Behind a furnace cabinet's base, power gear must be covered yet stay within a fitter's reach, through an opening 865 mm wide and 350 mm high. With the opening's lower corner at the frame post as zero, the frame has M4 threads at 35 and 835 mm across, in rows 10 mm below and 358 mm above that corner. The opening's far edge is a fixed plate set back 6 mm, on which a cable gland 64 mm across its corners is centred 935 mm from the post. Beyond this plate lies a second opening, the first one's mirror image. Doors begin 403 mm above the corner. Forty panels a year, indoors; one person takes them off.

This cover comes off only for service, so four screws and a plain sheet are enough; hinges or latches would add parts for little use. It is DC01, 1.5 mm, laser cut and enamelled, and weighs 3.9 kg, an easy load for one person.

At 870 × 382 mm it starts flush with the post's edge and laps the set-back plate by 5 mm, which leaves 33 mm to the gland for a spanner. Above and below it laps the frame by 15 to 17 mm, enough to carry the screw rows inside its edges. Its top edge stays 38 mm below the doors.

The holes are 4.5 mm for M4 screws, at 800 × 368 mm. They are symmetrical about both middle lines, so the same panel fits the left or the right opening and can't be put on upside down.

CAD program (FreeCAD, mm):

```python
"""Rear panel, drawn about the middle of its outer face: x across, y up, the sheet toward -z.

The middle lies 435 mm across from the post and 174 mm above the opening's lower corner.
"""

import FreeCAD as App
import Part
from FreeCAD import Vector

SKIN = 1.5
CLEAR = {3: 3.4, 4: 4.5, 5: 5.5, 6: 6.6, 8: 9}
COVER_H = 382
COVER_SCREW = 184
REAR_PANEL_W = 870
REAR_PANEL_SCREW = 400


def both(half):
    return (-half, half)


def corners(u, v):
    return [(a, b) for a in both(u) for b in both(v)]


w = REAR_PANEL_W
h = COVER_H
t = SKIN
screws = corners(REAR_PANEL_SCREW, COVER_SCREW)
d = CLEAR[4]

panel = Part.makeBox(w, h, t, Vector(-w / 2, -h / 2, -t))
holes = [Part.makeCylinder(d / 2, t, Vector(x, y, -t)) for x, y in screws]

result = panel.cut(holes)
Part.show(result)
```
